- Holds a small lamp-and-buzzer board on top of a drone's lid.
- The board measures 28 × 48 × 1.6. From its centre, its two screw holes are at (0, 20) and (-8, -20), for M2.5 × 10 screws that go on through the 1.5 mm lid to nuts.
- Soldered pins stand up to 2 below the board and must not touch the lid.
- Other screw heads on the lid begin 18 either side of the board's long centreline.
- The board should be held level though it has only two screws.
- Dew and spray reach it. 40 a year.

Two screws alone would let the board rock, so it rests on a frame that runs all the way round its edge. The frame is 29 × 49 mm outside, half a millimetre beyond the board on every side and well clear of the neighbouring screw heads. Its wall is 2 mm.

It is 3 mm high, which keeps the solder pins 1 mm off the lid. The M2.5 × 10 screw then passes 1.6 + 3 + 1.5 = 6.1 mm and leaves 3.9 mm for the nut.

At each screw a round boss, 7 mm across, grows out of the frame, so tightening presses on solid plastic and doesn't bend the board. The middle stays open for the pins.

At 40 a year it is printed in PA12 powder, which insulates and stands the damp.

The part in build123d (millimetres):

```python
"""Status carrier."""

from build123d import *

M25_CLEAR = 2.9
STATUS_SIZE = (28, 48)
STATUS_HOLES = [(0, 20), (-8, -20)]
CARRIER_H = 3


def drill(points, d):
    """Holes along z through the piece in hand."""
    with Locations(*points):
        Hole(d / 2)


with BuildPart() as carrier:
    with BuildSketch():
        RectangleRounded(STATUS_SIZE[0] + 1, STATUS_SIZE[1] + 1, 2)
        RectangleRounded(STATUS_SIZE[0] - 3, STATUS_SIZE[1] - 3, 1, mode=Mode.SUBTRACT)
        with Locations(*STATUS_HOLES):
            Circle(3.5)
    extrude(amount=CARRIER_H)
    drill(STATUS_HOLES, M25_CLEAR)

result = carrier.part
```
